At the robot's elbow, two shafts enter a fork from outside. Once the bearings are preloaded, a gap of 0.1 to 1 mm is left between each shaft's flange and the fork, different on every robot. Fill it, so that the flange can be screwed down without being bent. The filling must come out and go in with the shaft in place.

The flange is 160 mm across, on an 80 mm shaft. Six M10 screws on a 132 mm circle, evenly spaced, pass through the gap and pull with about 50 kN each. The fork's face is 170 to 180 mm across. The hall is damp, and the joint may stay closed for years.

Allow two pieces to a flange, so four a robot and 1,200 a year.

A closed ring could only come off over the shaft's end, so each piece is half a ring and slides in from the side once the screws are out. The two halves leave a 1 mm slit between them, and so never ride on each other.

The inner edge is 82 mm across, 1 mm clear of the shaft all round. The outer edge is 164 mm, so a 2 mm lip stands out past the flange, still within the fork's face. The lip lies flat on the fork, 3 to 8 mm short of the face's edge, and no jaw gets behind it: by the lip alone, a half that sticks couldn't be pulled out. So each half has a tab 20 mm wide at the middle of its arc, reaching 100 mm from the shaft's axis. At least 10 mm of it stands out past the fork's face, where pliers grip it from both sides and pull the half straight out. The tab's corners are rounded, to spare hands. Three 11 mm holes in each half let the screws through.

The screws press with 300 kN on about 14,000 mm², or 21 MPa, which no steel minds. I choose 304 because bare thin sheet would rust in this joint, and a coating would spoil the thickness. It is laser-cut from shim stock. The nominal piece is 0.5 mm, and the same outline is cut in the other thicknesses.

CAD program (CadQuery, mm):

```python
"""Elbow shim."""

import cadquery as cq

SHIM_T = 0.5  # chosen from 0.1 to 1 at assembly, to fill the gap
SHIM_TAB = (20, 10)  # width, and how far it stands out past the fork's face
CLEAR = {3: 3.4, 4: 4.5, 5: 5.5, 6: 6.6, 8: 9, 10: 11, 12: 13.5, 16: 17.5, 20: 22}
ELBOW = dict(seal=(80, 100, 10), flange=(160, 20), screws=(6, 10, 132), boss=180)


def half_shim(trunnion):
    """Its tab stands out past the fork's face, for the pliers."""
    wide, out = SHIM_TAB
    length = trunnion["boss"] + 2 * out
    count, thread, circle = trunnion["screws"]

    # a tab at each end, one for each half
    tabs = (
        cq.Workplane("XY")
        .box(wide, length, SHIM_T, centered=(True, True, False))
        .edges("|Z")
        .fillet(3)
    )
    half = (
        cq.Workplane("XY")
        .box(length, length, SHIM_T, centered=(True, False, False))
        .translate((0, 0.5, 0))
    )
    return (
        cq.Workplane("XY")
        .circle(trunnion["flange"][0] / 2 + 2)
        .extrude(SHIM_T)
        .union(tabs)
        .faces(">Z")
        .workplane(origin=(0, 0, 0))
        .hole(trunnion["seal"][0] + 2)
        .polarArray(circle / 2, 180 / count, 360, count)  # the screws straddle x
        .hole(CLEAR[thread])
        .intersect(half)
    )


result = half_shim(ELBOW)
```
